A docked robot vacuum charges through two sprung rollers. You design the slide that carries one of them. Datum: the roller's upright axis and the floor, y away from the robot, mm.

The roller is brass, 12 across, from z 30.2 to 41, and turns on a headed 3 mm pin that your part must hold from below. The pin's lead joins its lower end, at z 22.4, from underneath. The slide moves 1.5 each way along y. Its guide runs from y 11.5 to 43, 18.2 wide at z 22 and 18.4 at z 31, with two rails at x ±5 whose tops are at z 22, and a roof at z 39.9. Two stops at y 30.5, from x ±3.5 outward and up to z 28, end the way back. The guide's front is open 12.6 wide.

A coil spring, 6 outside and 5 inside, pushes toward the robot at z 31 with 1.0 to 2.3 N; it is 14 long between your rear face, at y 29, and its seat. The roller stands in a slot that is open above, 15.5 wide at its top and ending there at y 12.3, through which the user shouldn't see the works. 24 V; mains is nearby. We need 200,000 a year.

The shape is a hollow block in the guide, with a low arm reaching under the roller. Flame-retardant ABS insulates the live pin and slides well enough for so short a stroke, and moulding makes it in one piece.

The block is 18 mm wide and 16 long. Block and guide taper opposite ways, so the play each side is 0.1 mm at the block's foot and 0.3 at the spring's height. That length resists the tilt from the roller being pushed above the spring's line. The arm is 2.4 mm thick. At 2.3 N and a lever of 12.4 mm it bends with 29 N mm, under 4 MPa.

A post 7.4 mm across rises to z 30 and carries the roller. Its 2.97 mm bore grips the pin, and a wider mouth leads it in. This grip of 0.03 mm stretches the bore by 1%; 0.08 mm would stretch it by 2.7%, where ABS already yields, and the post would slacken or crack. The pin's designer is asked for a light knurl, 3.03 mm across, from z 23 to 28, so that the pin still bites if the moulded bore comes out 0.03 mm wider. Its ridges stand 0.06 mm over the 2.97 mm bore, which would stretch it by 2%, but they cut into the plastic and leave the stretch nearer 1%. At the rear a tapered peg, 4.5 mm at its root and 7 long, keeps the spring in place. A curved wall behind the roller closes the view from the front and moves with it, but alone it wouldn't close the view from above: with the robot away, 5.5 mm of the slot lies behind it, over the arm and the guide's mouth. So two upright walls join its ends to the block, 1.5 mm thick at the foot, 11 mm across their outsides and up to z 39.5, and only a plain pocket shows between them. Beside each of them a slit of the slot stays open, 2.4 mm at its widest and narrowing to nothing at y 10.

The part in CadQuery (millimetres):

```python
"""Contact carrier."""

import math
import cadquery as cq

DRAFT = 0.6
RUN = 0.2  # play of moulded running fits
GRIP = 0.03  # by which the bore is smaller than the pin, which is also knurled
DOCK_WALL = 2.3
FOOT_TOP = 43
ROLLER_Z = (30.2, 41)
ROLLER_PIN = 3
CARRIER_Z = 22


def polar(r, degrees):
    return r * math.cos(math.radians(degrees)), r * math.sin(math.radians(degrees))


def turned(points):
    """A section of (r, z) revolved about z."""
    return cq.Workplane("XZ").polyline(points).close().revolve(360, (0, 0, 0), (0, 1, 0))


CARRIER_BLOCK = (13, 29)
CARRIER_W = 18
CONTACT_SPRING_Z = 31
SPRING_PEG = (4.6, 7)

front, rear = CARRIER_BLOCK
middle, depth = (front + rear) / 2, rear - front
floor, top = CARRIER_Z + 2.4, FOOT_TOP - DOCK_WALL - 0.95
post_top = ROLLER_Z[0] - RUN

# the arm: an outline stretched round two circles
r0, r1, reach = 4.2, 5.8, front + 2
s = (r1 - r0) / reach
c = math.sqrt(1 - s**2)
arm = (
    cq.Workplane("XY", origin=(0, 0, CARRIER_Z))
    .moveTo(-r0 * c, -r0 * s)
    .threePointArc((0, -r0), (r0 * c, -r0 * s))
    .lineTo(r1 * c, reach - r1 * s)
    .threePointArc((0, reach + r1), (-r1 * c, reach - r1 * s))
    .close()
    .extrude(floor - CARRIER_Z, taper=1.5)
)
post = cq.Workplane("YX", origin=(0, 0, post_top)).circle(7.4 / 2).extrude(post_top - floor, taper=-DRAFT)

# the block, hollowed from above
core = (
    cq.Workplane("YX", origin=(0, middle, top))
    .placeSketch(cq.Sketch().rect(depth - 4, CARRIER_W - 4).vertices().fillet(1.5))
    .extrude(top - floor, taper=DRAFT)
    .faces("<Z")
    .edges()
    .fillet(1)
)
block = (
    cq.Workplane("XY", origin=(0, middle, CARRIER_Z))
    .placeSketch(cq.Sketch().rect(CARRIER_W, depth).vertices().fillet(1))
    .extrude(top - CARRIER_Z, taper=DRAFT)
    .cut(core)
)

sector = (
    cq.Workplane("XY", origin=(0, 0, CARRIER_Z))
    .polyline([(0, 0), polar(14, 48), polar(14, 132)])
    .close()
    .extrude(FOOT_TOP - CARRIER_Z, taper=1)
)
shroud = turned([(6.5, CARRIER_Z), (8.6, CARRIER_Z), (8.3, FOOT_TOP - 0.5), (6.8, FOOT_TOP - 0.5)]).intersect(sector)

# hide the guide's mouth from above
cheeks = (
    cq.Workplane("XY", origin=(0, 0, CARRIER_Z))
    .pushPoints([(x, (5.5 + front + 1) / 2) for x in (4.75, -4.75)])
    .rect(1.5, front + 1 - 5.5)
    .extrude(top - 0.25 - CARRIER_Z, taper=DRAFT)
)

peg = (
    cq.Workplane("ZX", origin=(0, rear - 1, CONTACT_SPRING_Z))
    .circle(SPRING_PEG[0] / 2)
    .extrude(SPRING_PEG[1] + 1, taper=4)
)
pad = (
    cq.Workplane("YX", origin=(0, rear - 0.45, CONTACT_SPRING_Z))
    .rect(1.1, 6)
    .extrude(CONTACT_SPRING_Z - CARRIER_Z, taper=1)
)

# a straight seat behind a tapered lead-in
pin_r = (ROLLER_PIN - GRIP) / 2
bore = turned([(0, post_top), (pin_r + 0.25, post_top), (pin_r, post_top - 1.2), (pin_r, CARRIER_Z), (0, CARRIER_Z)])

# about the roller's axis
carrier = arm.union(post).union(block).union(shroud).union(cheeks).union(peg).union(pad).cut(bore)

result = carrier
```
